- Ring between the turning case of an in-wheel gearbox and a polyurethane tyre, which is moulded straight onto it.
- Datum: outer face of the gearbox's flange, z outward.
- Gearbox: flange 104 in diameter and 8 thick, eight M4 threads on a 92 mm circle. Outside the flange the case is 80 in diameter and ends at z = 27. Its two bearings have their middles at z = −3.5 and 8.5.
- Tyre: 130 over the tread, 30 wide. The mould needs a bare metal rim on both sides to centre on.
- Loads: 140 N on the wheel, 8.4 N m peak torque in both directions, sideways scrub when the robot turns on the spot.
- The wheel must come off from outside. Two per robot, 1,200 a year.

The tyre's middle should lie between the bearings, so the ring reaches back over the flange. It is 35 wide, from z = −9.5 to 25.5, which puts the middle at z = 8. A 105 mm recess clears the flange, and an 80 mm bore centres the ring on the case.

All these faces are round and concentric, so it is turned from aluminium and anodised. The outside is 112 mm, which leaves 9 mm of tyre. With a 30 mm tyre, 2.5 mm of rim stays bare on each side for the mould.

Torque pulls at the bond with 8.4 / 0.056 = 150 N, and scrub pushes sideways. A groove 6 wide and 1.5 deep locks the tyre along the axis, and the knurled surface holds it round the ring.

Eight M4 screws go in from outside, with heads sunk 7.5 mm. At peak torque each takes 8.4 / 0.046 / 8 = 23 N.

CAD program (CadQuery, mm):

```python
"""Wheel hub. z runs outward from its inner face; the brief's datum, the flange's outer face, lies at z = 9.5 (HUB_SEAT). The knurl under the tyre is left off."""

import cadquery as cq

CLEAR = {3: 3.4, 4: 4.5, 5: 5.5, 6: 6.6}
CAP_HEAD = {3: 5.5, 4: 7, 5: 8.5, 6: 10}  # ISO 4762
LEAD_IN = 0.5
WHEEL_W = 35
TRACK = 320
HUB_D = 112
CARRIER_T = 9
DRUM_D = 80
DRUM_FLANGE_T = 8
HUB_SCREWS, HUB_CIRCLE, HUB_SINK, HUB_RECESS_D, HUB_GROOVE = 8, 92, 7.5, 105, (109, 6)
SWING_X = 127
SWING_T = 14
GEAR_X = SWING_X + SWING_T / 2
HUB_SEAT = GEAR_X + CARRIER_T + 1 + DRUM_FLANGE_T - (TRACK - WHEEL_W) / 2
SIDES = (1, -1)


def turned(*corners):
    """The section through corners of diameter and z, revolved about z."""
    return (
        cq.Workplane("XZ")
        .polyline([(d / 2, z) for d, z in corners])
        .close()
        .revolve(360, (0, 0), (0, 1))
    )


root, (near, far) = HUB_GROOVE[0], ((WHEEL_W - side * HUB_GROOVE[1]) / 2 for side in SIDES)
hub = (
    turned((HUB_RECESS_D + 2 * LEAD_IN, 0), (HUB_D, 0), (HUB_D, near), (root, near), (root, far), (HUB_D, far), (HUB_D, WHEEL_W),
           (DRUM_D + 2 * LEAD_IN, WHEEL_W), (DRUM_D, WHEEL_W - LEAD_IN), (DRUM_D, HUB_SEAT + LEAD_IN), (DRUM_D + 2 * LEAD_IN, HUB_SEAT),
           (HUB_RECESS_D, HUB_SEAT), (HUB_RECESS_D, LEAD_IN))
    .faces(">Z")
    .workplane(origin=(0, 0, WHEEL_W))
    .polarArray(HUB_CIRCLE / 2, 0, 360, HUB_SCREWS)
    .cboreHole(CLEAR[4], CAP_HEAD[4] + 1, HUB_SINK)
)

result = hub
```
